- Outer half of a telescopic spring stay for a washer's lid. Heights run up the spring's axis from the slider's cross pin, lid open; offsets are from that axis toward the lid.
- The slider is a 5 x 16 mm bar with a 5 mm cross pin. The pin must stop at 0, and runs up 40 mm as the lid shuts.
- The spring, 15.6 mm across, stands from 22 to 210 mm open and from 62 mm shut, pushing 165 to 238 N. Unguided, it buckles.
- Its upper seat, 16.6 mm wide, turns on a 5 mm pin at height 202, offset 21. The seat's nose sticks out at height 210, away from the lid, and must swing up freely in a fire.
- A fusible link ties the nose down with 153 N. Its lower eye, 8 mm, is at height 175, offset -10.4.
- Lid pin: 5 mm, height 205, offset 38, between lugs 22.2 mm apart.
- 20,000 a year.

The spring needs a guide along its length and the pins need two cheeks, so a U-channel serves both. It is 1.5 mm DC01 from a progressive die, 21 mm wide outside and 18 mm inside, which leaves the spring 1.2 mm on each side.

Two lips close all but 5 mm of the open side from 115 to 155 mm. That is the middle of the spring when the lid is shut, where it would bow out most.

The slots let the cross pin travel 45 mm. Their lower ends stop the lid open; the spare 5 mm lets it shut fully.

At the head the sides widen to reach the lid pin. That offset bends the channel: 238 N x 38 mm = 9.0 N m at most. At the reliefs beside the lips, with about 210 mm³, this stays under 45 MPa.

The front ends at 206 mm, so the seat's nose passes over it. A 7 mm hook folded out of the front holds the link, and its tip is turned down to keep the eye on.

The part in build123d (millimetres):

```python
"""Stay channel."""

from math import cos, radians, sin, sqrt
from build123d import *

RELIEF = 2
PIN_D, PIN_HOLE, STAY_T = 5, 5.5, 1.5
CHANNEL_W, CHANNEL_FRONT, CHANNEL_BACK, CHANNEL_FOOT, CHANNEL_TOP, CHANNEL_NECK = 21, 9.8, 11, 9, 212, 166
HEAD_PIN, HEAD_R, PLATE_PIN, WEB_TOP, TRAVEL = (38, 205), 7, (21, 202), 206, 45
KEEPER_W, KEEPER_FROM, KEEPER_TO = 8, 115, 155  # lips that keep the spring in the channel
HOOK_W, HOOK_R, HOOK_OUT, HOOK_TIP, HOOK_WINDOW = 7, 0.75, 3.6, 3.5, 10  # the link's hook
PLATE_T = 2
PLATE_Z = 210
NOSE_ANGLE = 40
LINK_EYE = 8
LINK_SPAN = 35
LINK_Z = PLATE_Z + PLATE_T - sqrt(LINK_EYE**2 - HOOK_W**2) / 2 - LINK_SPAN / 2  # the link is taut between the plate's nose and the hook
HOOK_Z = 2 * LINK_Z - PLATE_Z - PLATE_T + STAY_T / 2
HOOK_ROOT = HOOK_Z + HOOK_R + STAY_T
HIGH = Align.CENTER, Align.CENTER, Align.MAX


def outline(*corners):
    """A face through (x, y) or (x, y, radius) corners."""
    with BuildSketch() as face:
        Polygon(*[c[:2] for c in corners], align=None)
        for x, y, radius in (c for c in corners if len(c) == 3):
            fillet(face.vertices().sort_by_distance((x, y, 0))[0], radius)
    return face.sketch


def bent(t, *points, r=None):
    """The section of bent sheet about its middle line; the inside radius is t unless given."""
    with BuildSketch() as section:
        with BuildLine():
            FilletPolyline(*points, radius=(r or t) + t / 2)
        trace(line_width=t)
    return section.sketch


def channel_side():
    """The free edge of the channel's side, as (toward the lid, along the stay)."""
    root, start, end, head = CHANNEL_BACK - 2 * STAY_T - 0.5, KEEPER_FROM - RELIEF, KEEPER_TO + RELIEF, HEAD_PIN[0] + HEAD_R
    return [(CHANNEL_BACK, -CHANNEL_FOOT, 5), (CHANNEL_BACK, start), (root, start, STAY_T), (root, end, STAY_T), (CHANNEL_BACK, end),
            (CHANNEL_BACK, CHANNEL_NECK, 10), (head, HEAD_PIN[1] - 5, HEAD_R), (head, CHANNEL_TOP, HEAD_R)]


t, side, web = STAY_T, CHANNEL_W / 2 - STAY_T / 2, STAY_T / 2 - CHANNEL_FRONT
flat = 2 * t - CHANNEL_FRONT  # where the sides leave their bends
knee, turn = web - HOOK_OUT, radians(NOSE_ANGLE)
with BuildPart() as channel:
    with BuildSketch(Plane.XY.offset(-CHANNEL_FOOT)):
        add(bent(t, (-side, 0), (-side, web), (side, web), (side, 0)))
    extrude(amount=CHANNEL_FOOT + WEB_TOP)
    with BuildSketch(Plane.YZ.offset(side), Plane.YZ.offset(-side)):
        add(outline((flat, -CHANNEL_FOOT), *channel_side(), (flat, CHANNEL_TOP, t)))
    extrude(amount=t / 2, both=True)
    with BuildSketch(Plane.XY.offset(KEEPER_FROM)):
        add(bent(t, (side, 0), (side, CHANNEL_BACK - t / 2), (CHANNEL_W / 2 - KEEPER_W, CHANNEL_BACK - t / 2)))
        mirror(about=Plane.YZ)
    extrude(amount=KEEPER_TO - KEEPER_FROM)
    with BuildSketch(Plane.YZ):
        with Locations(HEAD_PIN, PLATE_PIN):
            Circle(PIN_HOLE / 2)
        with Locations((0, TRAVEL / 2 + (PIN_HOLE - PIN_D) / 2)):
            SlotCenterToCenter(TRAVEL, PIN_HOLE, rotation=90)
    extrude(amount=CHANNEL_W, both=True, mode=Mode.SUBTRACT)
    with Locations((0, web, HOOK_ROOT)):  # the link's hook is folded square out of the web, and its tip turned down
        Box(HOOK_W + 2 * t, t, HOOK_WINDOW, align=HIGH, mode=Mode.SUBTRACT)
    with BuildSketch(Plane.YZ):
        add(bent(t, (web, HOOK_ROOT + t), (web, HOOK_Z), (knee, HOOK_Z), (knee - HOOK_TIP * cos(turn), HOOK_Z - HOOK_TIP * sin(turn)), r=HOOK_R))
    extrude(amount=HOOK_W / 2, both=True)

result = channel.part
```
